Hanging a lantern from a cord up to 5 mm thick is this part's job, with 8 N in the worst case. It turns on a 2 mm pin, a coiled spring pin of 2.2 mm free diameter whose friction should hold it in any position. The pin crosses a slot 2.4 mm wide at its narrowest, in the rim of a half-ring handle that runs from 15 to 25 mm in radius; the pin lies at a radius of 20 mm. Folded, the hook must disappear into that slot but still be easy to pick out; it then swings out about 115° until its back meets the slot's end, 4.65 mm to the side of the pin's axis, and the load must not fold it again. It is used outdoors, and 200,000 are needed a year.

Tough and slightly springy, PA6 suits a thin hook that gets knocked; for use outdoors it must be a UV-stabilised grade. It is flat, 2.2 mm thick, which leaves 0.1 mm a side in the slot, and drops out of a simple two-part mould.

The root is a disc of 4.5 mm radius, so it fits inside the handle's 10 mm deep rim. Its hole is 2 mm, tighter than the free pin, and that gives the friction.

From the root the shank bows out to one side and curls back, so that the cord bears almost exactly above the pin, within 0.1 mm of its axis. The load then has next to no lever to fold the hook. The curl is 5.2 mm wide inside, which just takes the 5 mm cord.

The bow costs bending: where the shank is narrowest, beside the cord, 8 N at 3.6 mm is 29 Nmm on a 2.4 x 2.2 mm section, about 14 MPa, which nylon bears easily. Edges are rounded 0.4 mm, and a groove 0.6 mm deep on each face takes a fingernail.

The folded hook sets the size of the curl. One 6 mm wide, with the cord 22 mm above the pin, would reach a radius of 27.8 mm in the handle and stand 2.8 mm out of the 25 mm rim. With the cord 19 mm above the pin and the narrower curl, the back reaches 24.7 mm, so the hook disappears 0.3 mm below the rim. The curl's head is thicker on the side away from the shank, so that it still meets its rest in the slot at 115°.

The grooves then lie in the slot too, up to 1.9 mm below the rim, where no nail reaches them. Nor can a fingertip push the hook out from the inside of the half-ring: the slot is too narrow for it to follow the hook's edge, and beside the root it would press only 3.2 mm to the side of the pin's axis, against the pin's friction. The handle's designer is therefore asked for a notch in the rim through each cheek of the slot, 12 mm long and 3 mm deep, centred on the grooves, 43° up from the half-ring's end on the folded hook's side. The cheeks stay 7 mm deep there. Finger and thumb then take the back of the curl from both sides, with their nails in the grooves, and pull 19 mm from the pin. The hook needs these notches to be easy to pick out; its back still lies below the rim.

The part in FreeCAD (millimetres):

```python
"""Hook. Its origin lies on its pin."""

import FreeCAD as App
import Part
from FreeCAD import Vector
from math import cos, radians, sin

PIN_D = 2
HOOK_T = 2.2
HOOK_ROOT_R = 4.5


def polar(r, angle):
    return Vector(r * cos(radians(angle)), 0, r * sin(radians(angle)))


def spline(points, start, end):
    """Cubic spline through the points, with start and end as its derivatives by chord length."""
    chords = [p.distanceToPoint(q) for p, q in zip(points, points[1:])]
    knots = [0.0]
    for chord in chords:
        knots.append(knots[-1] + chord)

    # the inner poles solve a tridiagonal system
    h = [0.0] + chords + [0.0]
    rows = [(points[0] + start * (chords[0] / 3), 0.0)]
    for i in range(1, len(points) - 1):
        a, b, c, d = h[i - 1:i + 3]
        lower = c * c / (a + b + c)
        diagonal = c * (a + b) / (a + b + c) + b * (c + d) / (b + c + d)
        upper = b * b / (b + c + d)
        previous, ratio = rows[-1]
        pivot = diagonal - lower * ratio
        rows.append(((points[i] * (b + c) - previous * lower) * (1 / pivot), upper / pivot))

    # from the last pole back to the first
    poles = [points[-1], points[-1] - end * (chords[-1] / 3)]
    for value, ratio in reversed(rows):
        poles.append(value - poles[-1] * ratio)
    poles.append(points[0])

    curve = Part.BSplineCurve()
    curve.buildFromPolesMultsKnots(poles[::-1], [4] + [1] * (len(points) - 2) + [4], knots, False, 3)
    return curve


heel, toe = polar(HOOK_ROOT_R, -12), polar(HOOK_ROOT_R, 165)
# folded by 115 degrees, the outline stays between the handle's radii of 15 and 25;
# its splines run tangent into the arcs, so that the edges can be rounded all the way
back = [Vector(x, 0, z) for x, z in [
    (5.6, 4), (6.6, 8.5), (6.9, 13), (5.9, 17.5), (4.8, 20.2), (3.3, 22.8), (0.3, 24.7), (-2.8, 25.1),
    (-5.3, 23.5), (-5.75, 21.7), (-5.05, 19.2), (-4.2, 17.2)]]  # (-5.3, 23.5) meets the rest in the slot
throat = [Vector(x, 0, z) for x, z in [
    (-2.4, 17.8), (-2.6, 18.9), (-1.9, 20.5), (0, 21.3), (1.9, 20.5), (2.8, 18.5), (3.2, 15.5), (2.7, 12),
    (-1.2, 8.2), (-3.1, 5)]]

outline = Part.Wire([
    spline([heel] + back, polar(1, 78), Vector(0.3, 0, -0.9)).toShape(),
    Part.Arc(back[-1], Vector(-3, 0, 16.6), throat[0]).toShape(),
    spline(throat + [toe], Vector(-0.3, 0, 0.9), polar(1, 255)).toShape(),
    Part.Arc(toe, Vector(0, 0, -HOOK_ROOT_R), heel).toShape(),
])
outline.translate(Vector(0, -HOOK_T / 2, 0))
hook = Part.Face(outline).extrude(Vector(0, HOOK_T, 0))
cheeks = [face for face in hook.Faces if face.Surface.TypeId == "Part::GeomPlane"]
hook = hook.makeFillet(0.4, [edge for face in cheeks for edge in face.Edges])

# tighter than the free pin, so that the pin brakes it
bore = Part.makeCylinder(PIN_D / 2, HOOK_T + 2, Vector(0, -HOOK_T / 2 - 1, 0), Vector(0, 1, 0))
hook = hook.cut(bore)

# nail slots, reached through a notch in each cheek of the handle when the hook is folded
r = 0.9 / 2
x = 5.6 / 2 - r
slot_outline = Part.Wire([
    Part.LineSegment(Vector(-x, -0.6, -r), Vector(x, -0.6, -r)).toShape(),
    Part.Arc(Vector(x, -0.6, -r), Vector(x + r, -0.6, 0), Vector(x, -0.6, r)).toShape(),
    Part.LineSegment(Vector(x, -0.6, r), Vector(-x, -0.6, r)).toShape(),
    Part.Arc(Vector(-x, -0.6, r), Vector(-x - r, -0.6, 0), Vector(-x, -0.6, -r)).toShape(),
])
slot = Part.Face(slot_outline).extrude(Vector(0, 2 * 0.6, 0))
slot.rotate(Vector(0, 0, 0), Vector(0, -1, 0), 112)
slot.translate(Vector(4.4, HOOK_T / 2, 18.5))

result = hook.cut(slot).cut(slot.translated(Vector(0, -HOOK_T, 0)))
Part.show(result)
```
